Customers with different rollers get different gripper beams, and this plate is the face on the tilting frame to which the beam is screwed. The frame above is a 60 mm square tube, 188 mm long, with a lever foot 15 mm thick and 72 mm long at each end, 218 mm over all. The beam's own pad below is 8 mm thick, with holes for M10 screws 190 mm apart along the tube and 134 mm across it; the screws are 20 mm long on 2 mm washers and come from below. If one end of a 50 kg roller is lifted alone, 490 N acts 480 mm out, across the tube. Make 60 a year.

The worst moment is 490 N × 480 mm = 235 N m. Over 134 mm that puts 1.76 kN on a pair of screws. From the screws to the tube's edge the plate bends over 37 mm: 65 N m on 3,770 mm³, or 17 MPa in 10 mm plate.

The screws reach exactly 10 mm beyond washer and pad, so a 10 mm plate uses all their thread and nothing stands out on top. Tapping the plate means the beam can be changed from below, with no nuts to hold behind the levers.

At 226 x 170 mm it leaves 4 mm outside each lever foot for a weld, and 18 mm from the screws to the edges. The screws lie 31 mm beyond the ends of the lever feet, clear of the welds.

It is laser cut from S235 with 10 mm corners.

CAD program (build123d, mm):

```python
"""Beam plate."""

from build123d import *

BEAM_PLATE_W = 226
BEAM_PLATE_D = 170
BEAM_PLATE_T = 10
BEAM_SCREW_GRID = (190, 134)


def grid(x, y):
    return [(i * x / 2, j * y / 2) for i in (-1, 1) for j in (-1, 1)]


def holes(d, spots):
    """Through holes along z."""
    with Locations(*spots):
        Hole(d / 2)


width = BEAM_PLATE_W
length = BEAM_PLATE_D
thickness = BEAM_PLATE_T
radius = 10
d = 10
spots = grid(*BEAM_SCREW_GRID)

with BuildPart() as plate:
    with BuildSketch():
        RectangleRounded(width, length, radius)
    extrude(amount=thickness)
    if spots:
        holes(d, spots)

result = plate.part
```
